A bottle sorter has a tilted drum with a turning disc inside. Two upright supports, 150 mm either side of the middle, hold the drum above the floor frame.

- Datum: the disc's centre; x to the rear, y up.
- Drum: its flat back plate, 544 mm across, passes 5 mm from the datum. It leans 30 degrees from vertical, top toward the front, and rests on the supports.
- Frame: two square tubes across the machine, 40 mm wide, tops at y = -519 mm, middles at x = -35 and 160 mm.
- Between the supports hangs a gearmotor 90 mm square.
- Load: 300 N of weight in all, and 20 N m about the disc's axis in a jam.
- An M6 earth stud for the frame is needed here.
- 80 a year.

The drum's tilt can be built into a flat plate, so nobody has to set an angle when welding. I laser-cut the support from 4 mm 304 with its upper edge sloped 30 degrees from vertical. Measured along the slope, that edge runs from 110 mm above the disc's centre to 220 mm below it, which gives a 330 mm weld along the drum's back.

The foot is 239 mm long and spans both tubes, so it can be welded to each.

Strength is no issue. Each plate carries 150 N, and beside its slot about 420 mm² remains, or 0.4 MPa in compression. A jam of 20 N m becomes a couple of 20 / 0.3 = 67 N between the two plates.

A 260 x 70 mm slot takes out 0.5 kg. A 6.6 mm hole, 130 mm below the datum, takes the earth stud. The same piece, unturned, fits both sides.

The model, in FreeCAD:

```python
"""Drum cheek. x to the rear and y up, from the disc's centre."""

import math
import FreeCAD as App
import Part
from FreeCAD import Vector

CLEAR = {4: 4.5, 5: 5.5, 6: 6.6, 8: 9, 10: 11, 12: 13.5}
U_TUBE = 40
U_Z = 131
U_BED = U_Z + U_TUBE
U_BEARERS = (385, 580, 800, 1070)
DISC_Y = 420
DISC_Z = 690
DISC_TILT = 30
DRUM_BACK = 5
CHEEK_T = 4
CHEEK_EARTH = (0, -130)
Z = Vector(0, 0, 1)


def polar(r, angle, centre=(0, 0)):
    return (centre[0] + r * math.cos(math.radians(angle)), centre[1] + r * math.sin(math.radians(angle)))


def level(points, z):
    return [Vector(x, y, z) for x, y in points]


def holes(d, points, way, depth):
    """A hole at a thread's major diameter is tapped."""
    return [Part.makeCylinder(d / 2, depth, p, way) for p in points]


def outline(points):
    corners = level(points, 0)
    return Part.Face(Part.makePolygon(corners + corners[:1]))


def slot(length, width, at=(0, 0), angle=0):
    r = width / 2
    c = length / 2 - r
    a, b, d, e = level([(-c, -r), (c, -r), (c, r), (-c, r)], 0)
    face = Part.Face(Part.Wire([
        Part.LineSegment(a, b).toShape(),
        Part.Arc(b, Vector(c + r, 0, 0), d).toShape(),
        Part.LineSegment(d, e).toShape(),
        Part.Arc(e, Vector(-c - r, 0, 0), a).toShape(),
    ]))
    face.Placement = App.Placement(Vector(at[0], at[1], 0), App.Rotation(Z, angle))
    return face


high, low = (polar(v, DISC_TILT + 90, polar(-DRUM_BACK, DISC_TILT)) for v in (110, -220))
part = outline([high, (high[0], U_BED - DISC_Z), (U_BEARERS[1] + U_TUBE / 2 - DISC_Y, U_BED - DISC_Z), low]).extrude(Z * CHEEK_T)
part = part.makeFillet(3, [e for e in part.Edges if e.BoundBox.ZLength > CHEEK_T / 2])
part = part.cut(slot(260, 70, (20, -330), 90).extrude(Z * CHEEK_T))
part = part.cut(holes(CLEAR[6], level([CHEEK_EARTH], 0), Z, CHEEK_T))

result = part
Part.show(result)
```
